- Links the pan motor of a small camera gimbal to its roll motor.
- Datum: pan axis at the pan motor's turning face, which looks down and has M1.6 threads at x ±4.6.
- Roll motor: axis fore and aft, 22.4 mm below the datum. Its mounting face is 17 mm behind the pan axis and the motor points ahead; 13 mm across, 6 mm long, M1.6 threads at x ±4.6, centring recess 6.4 x 1 mm. Its lead bundle, 1.3 mm thick, leaves at the top of its rim and is one of the four below.
- Pan stop: a fixed skirt has an 85 degree gap, centred rearward, at radii 10.9 to 12, open from below to 2.5 mm above the datum. Travel ±32.5 degrees, 3 to spare.
- Roll stop: a lug on the turning part points right at mid-travel, 14 degrees wide, at radii 7 to 8.2, and reaches 2 mm back from the motor's front. Travel ±20 degrees, 3 to spare.
- The tilting camera leaves 4.4 mm below the datum, ahead of the roll motor, with tilt and roll at their stops.
- Four lead bundles with plugs fitted pass up on the right, 7 mm behind the pan axis.
- Carries about 20 g; motor torque 2 N mm at most.
- 100,000 a year.

The camera leaves 4.4 mm under the pan motor, so the arm starts as a flat tongue, 2.4 mm thick at the pan axis. The heads of the pan motor's two screws, 1.3 mm high, sit under it and reach 3.7 mm down. Behind the camera it turns down into a column 15.6 mm wide. The column's wall is 1.4 mm, with a rim along its back that makes it a channel; that is stiff enough for 20 g without a thick section.

At its foot a barrel, 16 mm across, surrounds the roll motor. A 6.3 mm spigot centres the motor, and two screws come through the wall from behind.

Both stops are moulded in. A 14 degree lug on the tongue runs in the skirt's gap. A 60 degree notch in the barrel's front rim gives the roll lug its 40 degrees and 3 to spare at each end.

The leads arrive with plugs on, so the tongue has a notch open to the side, not a hole. ABS is moulded with the pull along the roll axis; one slide from above forms the tongue's top.

The part in FreeCAD (millimetres):

```python
"""Pan arm. The brief's datum lies at (0, -63, 45.4); ahead is -y, right is -x and up is +z."""

import math
import FreeCAD as App
import Part
from FreeCAD import Vector

DRAFT = 1.0
CORNER_R, ROOT_R = 0.5, 0.3     # inside corners between walls, and at the roots of ribs and bosses
CLEAR_D = 1.9
PAN_Y = -63
AXIS_Z = 23
GIMBAL_MOTOR_D = 13
GIMBAL_MOTOR_H = 6
GIMBAL_BOLT_R = 4.6
BAR_Y = (-53.4, -52)
BARREL_D, BARREL_BACK, PAN_ARM_Z = 16, -39.5, (43, 45.4)
SKIRT_D = (21.8, 24)            # round the pan motor
RANGES = {"pan": (-32.5, 32.5), "roll": (-20, 20)}
STOP_LUG, OVERRUN = 14, 3       # degrees across each axis' stop lug, and from the end of its range to the stop
FLAT = App.Placement()
ALONG_X = App.Placement(Vector(0, 0, 0), App.Rotation(Vector(1, 1, 1), 120))    # sketch in y and z, depth along x
ALONG_Y = App.Placement(Vector(0, 0, 0), App.Rotation(Vector(0, 1, 1), 180))    # sketch in -x and z, depth along y


def lean(height, draft=DRAFT):
    """How far a drafted wall leans in over that height."""
    return abs(height) * math.tan(math.radians(draft))


def symmetric(half):
    """The whole outline from its +x half, listed from front to back."""
    return [*half, *((-c[0], *c[1:]) for c in reversed(half) if c[0])]


def oblong(w, l, r=0, x=0, y=0):
    return [(x + i * w / 2, y + j * l / 2, r) for i, j in ((1, -1), (1, 1), (-1, 1), (-1, -1))]


def outline(corners, z, inset=0, at=FLAT):
    """A closed wire through the corners (x, y, radius) of a convex shape, anticlockwise, moved in by inset."""
    points, runs = [Vector(c[0], c[1], 0) for c in corners], []
    for k, corner in enumerate(corners):
        a = (points[k] - points[k - 1]).normalize()
        b = (points[(k + 1) % len(points)] - points[k]).normalize()
        turn = a.getAngle(b)
        inward = Vector(-a.y - b.y, a.x + b.x, 0).normalize()
        p = points[k] + inward * (inset / math.cos(turn / 2)) + Vector(0, 0, z)
        if len(corner) > 2 and corner[2]:
            r = max(corner[2] - inset, 0.2)
            t = r * math.tan(turn / 2)
            run = [p - a * t, p + inward * (r / math.cos(turn / 2) - r), p + b * t]
        else:
            run = [p]
        runs.append([at.multVec(q) for q in run])
    edges = []
    for run, after in zip(runs, runs[1:] + runs[:1]):
        if len(run) == 3:
            edges.append(Part.Arc(*run).toShape())
        edges.append(Part.LineSegment(run[-1], after[0]).toShape())
    return Part.Wire(edges)


def prism(corners, z0, z1, draft=DRAFT, inset=0, at=FLAT):
    """The outline at z0, narrowing toward z1 by the draft."""
    base = outline(corners, z0, inset, at)
    if not draft:
        return Part.Face(base).extrude(at.Rotation.multVec(Vector(0, 0, z1 - z0)))
    return Part.makeLoft([base, outline(corners, z1, inset + lean(z1 - z0, draft), at)], True, True)


def peg(d, x, z, y0, y1, draft=0.6):
    """A boss or a core pin along y: d across at y0, narrowing toward y1 by the draft."""
    r0, r1 = d / 2, d / 2 - lean(y1 - y0, draft)
    if y1 < y0:
        y0, y1, r0, r1 = y1, y0, r1, r0
    return Part.makeCone(r0, r1, y1 - y0, Vector(x, y0, z), Vector(0, 1, 0))


def boss(d, x, z, tip, root):
    """A boss or a pocket that is d across at its tip and grows toward its root."""
    return peg(d, x, z, tip, root, -0.6)


def rod(d, x, y, z0, z1, at=FLAT):
    return Part.makeCylinder(d / 2, z1 - z0, at.multVec(Vector(x, y, z0)), at.Rotation.multVec(Vector(0, 0, 1)))


def across(profile, inset=0, x=(-90, 90)):
    """A side profile (y, z), drawn out along x."""
    return prism(profile, *x, 0, inset, ALONG_X)


def arc(r0, r1, a0, a1, z0, z1):
    """Part of a ring about z."""
    profile = Part.makePolygon([Vector(r0, 0, z0), Vector(r1, 0, z0), Vector(r1, 0, z1), Vector(r0, 0, z1), Vector(r0, 0, z0)])
    ring = Part.Face(profile).revolve(Vector(0, 0, 0), Vector(0, 0, 1), a1 - a0)
    return ring.rotated(Vector(0, 0, 0), Vector(0, 0, 1), a0)


def rounded(solid, r, pick):
    """With a radius on the edges that pick chooses."""
    return solid.makeFillet(r, [edge for edge in solid.Edges if pick(edge)])


def motor_holes(x, y, z0, z1, at=FLAT):
    """For the two screws in a face of a gimbal motor."""
    return [rod(CLEAR_D - 0.1, x + k * GIMBAL_BOLT_R, y, z0, z1, at) for k in (1, -1)]


def stop_lug(axis, r0, r1, z0, z1):
    """About z; in the middle of the axis' range it points along x."""
    middle = -sum(RANGES[axis]) / 2
    return arc(r0, r1, middle - STOP_LUG / 2, middle + STOP_LUG / 2, z0, z1)


def stop_notch(axis, r0, r1, z0, z1):
    """The room that this lug swings in."""
    half = (RANGES[axis][1] - RANGES[axis][0] + STOP_LUG) / 2 + OVERRUN
    return arc(r0, r1, -half, half, z0, z1)


PAN_STOP = App.Placement(Vector(0, PAN_Y, PAN_ARM_Z[1]), App.Rotation(Vector(0, 0, 1), 90))
ROLL_STOP = App.Placement(Vector(0, BAR_Y[1], AXIS_Z), ALONG_Y.Rotation)
ROLL_FACE = BAR_Y[1] + GIMBAL_MOTOR_H       # the pan arm's wall that the roll motor is screwed to


def tongue_notch():
    """The leads are laid into it from the side."""
    return prism(oblong(8, 3.6, 1, -7.4, PAN_Y + 7), PAN_ARM_Z[0] - 0.6, PAN_ARM_Z[1] + 0.1, 0)


def make_pan_arm():
    """A tongue under the pan motor, a channel down behind the camera, and a barrel round the roll motor."""
    (low, top), wall = PAN_ARM_Z, ROLL_FACE + 1.4
    tongue = symmetric([(4, PAN_Y - 7.4, 3.5), (7.5, PAN_Y - 1.5, 3), (7.8, ROLL_FACE)])
    arm = prism(tongue, low - 1, top, 0)
    arm = arm.cut(across([(PAN_Y - 10, 40), (wall, 40), (wall, low - lean(wall - PAN_Y, 0.6)), (PAN_Y - 10, low + lean(10, 0.6))]))
    column = oblong(15.6, top - AXIS_Z, 0, 0, (top + AXIS_Z) / 2)
    arm = arm.fuse([prism(column, ROLL_FACE, wall + 2.6, DRAFT, 0, ALONG_Y),
                    peg(BARREL_D, 0, AXIS_Z, ROLL_FACE, BARREL_BACK, DRAFT),
                    peg(BARREL_D, 0, AXIS_Z, ROLL_FACE, BAR_Y[1] + 0.6, DRAFT)]).removeSplitter()
    channel = prism(oblong(11, top - AXIS_Z - 5, 1, 0, (top + AXIS_Z) / 2 + 1.3), wall, BARREL_BACK + 1, -DRAFT, 0, ALONG_Y)
    on_wall = lambda edge: ROLL_FACE - 0.01 < edge.CenterOfMass.y < wall + 0.01
    arm = arm.cut([rounded(boss(GIMBAL_MOTOR_D + 0.7, 0, AXIS_Z, ROLL_FACE, BAR_Y[1]), ROOT_R, on_wall),
                   rounded(boss(BARREL_D - 2.4, 0, AXIS_Z, wall, BARREL_BACK + 1), CORNER_R, on_wall),
                   rounded(channel, CORNER_R, on_wall)]).removeSplitter()
    corner = Vector(0, ROLL_FACE, low - 0.2)
    arm = arm.makeFillet(CORNER_R, [min(arm.Edges, key=lambda edge: (edge.CenterOfMass - corner).Length)])      # under the tongue
    arm = arm.fuse(rod(6.3, 0, AXIS_Z, ROLL_FACE - 0.9, ROLL_FACE, ALONG_Y)).removeSplitter()
    arm = arm.cut([*motor_holes(0, AXIS_Z, ROLL_FACE - 1, wall, ALONG_Y), *motor_holes(0, PAN_Y, low - 1, top + 1)]).removeSplitter()
    # the stops, and open notches for the leads
    lug = stop_lug("pan", SKIRT_D[0] / 2, SKIRT_D[1] / 2 + 0.2, -0.1, 2.2)
    arm = arm.fuse(lug.transformed(PAN_STOP.toMatrix())).removeSplitter()
    return arm.cut([stop_notch("roll", 6, 9, 0, 2.3).transformed(ROLL_STOP.toMatrix()),
                    tongue_notch(),
                    prism(oblong(2, 3, 0, 0, AXIS_Z + 7.4), ROLL_FACE, BAR_Y[1], -DRAFT, 0, ALONG_Y)]).removeSplitter()


result = make_pan_arm()
Part.show(result)
```
